The lever seats and unplugs a server drive tray: 60 N in, 30 N out, with at most 25 N at the fingers. It must also stand 25 N at its end in any position.

Datum: axis of its upright 2 mm pin; heights from the tray's underside. In mm:
- Housing plates at 2.2 and 14.6; housing front 3.4 forward of the axis.
- The housing (bezel) has its right corner 5.7 right, rounded to 3.3. Its grille stands 2.6 behind the axis, from 13.6 to 45.4 left. A screw boss starts equally far behind, 1.5 to 6.5 left, heights 6.1 to 10.7.
- Bay wall 6 to the right, 1 thick, front edge 4.4 forward. Its slot runs from 0.1 to 5.6 behind the axis, heights 2.5 to 12.5.
- Opens 48° until it meets a face 1.5 left of the axis, 5.6 to 8.6 behind it. Then nothing but what bears on the wall's front edge may stand more than 5.7 right.
- Opening must push the tray out 3 or more.
- Shut, a latch bar holds it: right edge 47.3 left, rear face 3.1 forward.
- A torsion spring, 3.3 across and 5.5 high, sits round the pin.
- At most 10.4 forward of the axis; air must pass through. V-0; 300,000 a year.

With the hook bearing about 7 mm from the pin, an end 47 mm away brings 60 N down to 9 N at the fingers. A blocked tray turns 25 N into 168 N at the hook, so I choose PBT with 30% glass, V0 grade, injection moulded with three slides.

The hook is 8.2 mm high and reaches 8.2 mm from the pin. Its front is hollowed to a 3.9 mm radius so that it does not wedge the tray sideways. Its back lies flat on the stop when open. The heel, in front of the hook, has a 0.5 mm radius and pushes the tray out about 4 mm at 48°.

Two bars with a rib between them leave an air window. A nose 1.8 mm long at the end gives the latch 1.5 mm to hold. The thick pad over the pin is cored from behind, which also makes room for the spring, and carries a shallow label recess.

The part in FreeCAD (millimetres):

```python
"""Handle."""

import FreeCAD as App
import Part
from FreeCAD import Vector
from math import cos, radians, tan

HALF, HEIGHT = 36.3, 16.8
MID = HEIGHT / 2
DRAFT = 0.5
SLOPE = tan(radians(DRAFT))
PLAY = 0.2
DEPTH = 12
PLATE = 2.2
CORNER_R = 3.3
EDGE = 0.25
ROOM_H = HEIGHT - 2 * PLATE
PIVOT = (30.6, -8.6)
PIN_D = 2
OPEN = 48
FACE_LOW, FACE_H = 0.1, HEIGHT - 0.2
BODY_LOW, BODY_H = PLATE + PLAY, ROOM_H - 2 * PLAY
FACE_Y, BACK_Y, TIP_X, PAD_X, END_X, PAD_ANGLE = -5.5, -3.5, -47, -8, 3.4, 15
TOE = [(3.6, FACE_Y - (3.6 - PAD_X) * tan(radians(PAD_ANGLE))), (4.7, -7.9), (END_X, -7.4)]
BAR_BACK = [(1.75, 3.6), (-9.3, 3.6), (-18.5, 0.3), (-42.3, 0.3), (-43, 1.5), (-45.7, 1.6), (TIP_X, 0.3)]
BAR_BLENDS = [1, 8, 0.8, 0.6, 3]  # radii along the bars' back edge
AIR_FRONT, AIR_BACK = (2.8, 13.7), (4.3, 12.8)
RIB_X, RIB_W, RIB_T = -20.4, 2, 1.5
NOSE = [(TIP_X, -2.75), (-48.8, -2.75), (-48.8, -2.5), (TIP_X, 0.2)]
HUB_X, HUB_ROOM, PAD_CORE = 1.9, (5.4, 11.6), [(-6, BACK_Y), (1.9, -5.6)]
HOOK_BACK = [(x, BAR_BACK[0][1] + (x - BAR_BACK[0][0]) / tan(radians(OPEN))) for x in (4.2, END_X)]  # lies flat on the stop when open
HEEL, HEEL_R = [TOE[1], (5.6, -5.6), (END_X, -5.2), TOE[2]], 0.5
HOOK, HOOK_BLENDS, HOOK_Z, HOOK_H = [(END_X, 0), (8.4, 0), (7.2, 2.9), *HOOK_BACK], [0.4, 6], 7.4, 8.2
THROAT, THROAT_R = (5.7, -3.4), 3.9  # hollowed like a gear tooth, so that the hook does not wedge the tray sideways
PAD_R, PAD_RECESS = 4, (10, 14.6, 0.2)


def prism(points, low, height):
    """A polygon in plan, extruded upward from low."""
    outline = Part.makePolygon([Vector(x, y, low) for x, y in [*points, points[0]]])
    return Part.Face(outline).extrude(Vector(0, 0, height))


def blend(body, corners, radii):
    """Round the upright edges at the given corners."""
    for corner, radius in zip(corners, radii):
        point = Vector(*corner, MID)
        edge = min(body.Edges, key=lambda e: e.CenterOfMass.distanceToPoint(point))
        body = body.makeFillet(radius, [edge])
    return body


def bezel():
    plan = [(-HALF, 0), (-HALF + DEPTH * SLOPE, -DEPTH), (HALF, -DEPTH), (HALF, 0)]
    return blend(prism(plan, 0, HEIGHT), [(HALF, -DEPTH)], [CORNER_R])


def cam_hook():
    hook = blend(prism(HOOK, HOOK_Z - HOOK_H / 2, HOOK_H), HOOK[1:], HOOK_BLENDS)
    half = HOOK_H / 2
    wide = THROAT_R + half * SLOPE
    lower = Part.makeCone(wide, THROAT_R, half, Vector(*THROAT, HOOK_Z - half))
    upper = Part.makeCone(THROAT_R, wide, half, Vector(*THROAT, HOOK_Z))
    return hook.cut(lower).cut(upper)


# face, cut back to swing round the bezel's corner
handle = prism([(TIP_X, BACK_Y), (TIP_X, FACE_Y), (PAD_X, FACE_Y), *TOE, (END_X, BACK_Y)], FACE_LOW, FACE_H)
swung = bezel()
swung.translate(Vector(-PIVOT[0] + 1.5 * PLAY, -PIVOT[1] - 1.5 * PLAY, 0))
swung.rotate(Vector(0, 0, 0), Vector(0, 0, 1), -OPEN)
handle = handle.cut(swung)
handle = blend(handle, [(PAD_X, FACE_Y)], [PAD_R])
front_edges = [
    edge for edge in handle.Edges
    if abs(edge.Vertexes[0].Z - edge.Vertexes[-1].Z) < 0.01
    and all(v.Y < FACE_Y + 0.01 and v.X < TOE[0][0] + 0.01 for v in edge.Vertexes)
]
handle = handle.makeFillet(EDGE, front_edges)

bars = prism([(TIP_X, BACK_Y), (PAD_X, BACK_Y), TOE[-1], HOOK_BACK[-1], *BAR_BACK], BODY_LOW, BODY_H)
handle = handle.fuse(blend(bars, BAR_BACK[1:], BAR_BLENDS)).removeSplitter()

# air window
window = [
    (FACE_Y - PLAY, AIR_FRONT[0]), (FACE_Y, AIR_FRONT[0]), (BACK_Y, AIR_BACK[0]),
    (BACK_Y, AIR_BACK[1]), (FACE_Y, AIR_FRONT[1]), (FACE_Y - PLAY, AIR_FRONT[1]),
]
outline = Part.makePolygon([Vector(PAD_X, y, z) for y, z in [*window, window[0]]])
handle = handle.cut(Part.Face(outline).extrude(Vector(TIP_X - PAD_X, 0, 0)))

# room between the bars, and for the spring
grow = DEPTH * SLOPE
for end, (low, high) in ((PAD_CORE[0][0], AIR_BACK), (HUB_X, HUB_ROOM)):
    room = Part.makeWedge(
        TIP_X, BACK_Y, low, low - grow, TIP_X - grow,
        end, BACK_Y + DEPTH, high, high + grow, end + grow,
    )
    handle = handle.cut(room)
handle = handle.cut(prism([*PAD_CORE, (HUB_X, BACK_Y)], HUB_ROOM[0], HUB_ROOM[1] - HUB_ROOM[0]))

handle = handle.fuse(prism(NOSE, BODY_LOW, BODY_H))
handle = handle.fuse(Part.makeBox(RIB_W, RIB_T, BODY_H, Vector(RIB_X - RIB_W / 2, BACK_Y, BODY_LOW)))
handle = handle.fuse(blend(prism(HEEL, BODY_LOW, BODY_H), [HEEL[1]], [HEEL_R]))
handle = handle.fuse(cam_hook()).removeSplitter()

# label recess
pad_w, pad_h, pad_deep = PAD_RECESS
pad_x = (PAD_X + TOE[0][0]) / 2
pad_half = pad_w / 2 * cos(radians(PAD_ANGLE))
(x0, y0), (x1, y1) = [
    (x, FACE_Y - (x - PAD_X) * tan(radians(PAD_ANGLE))) for x in (pad_x - pad_half, pad_x + pad_half)
]
recess = [(x0, y0 - pad_deep), (x1, y1 - pad_deep), (x1, y1 + pad_deep), (x0, y0 + pad_deep)]
handle = handle.cut(prism(recess, MID - pad_h / 2, pad_h))

handle = handle.cut(Part.makeCylinder((PIN_D + PLAY) / 2, HEIGHT))

result = handle.removeSplitter()
Part.show(result)
```
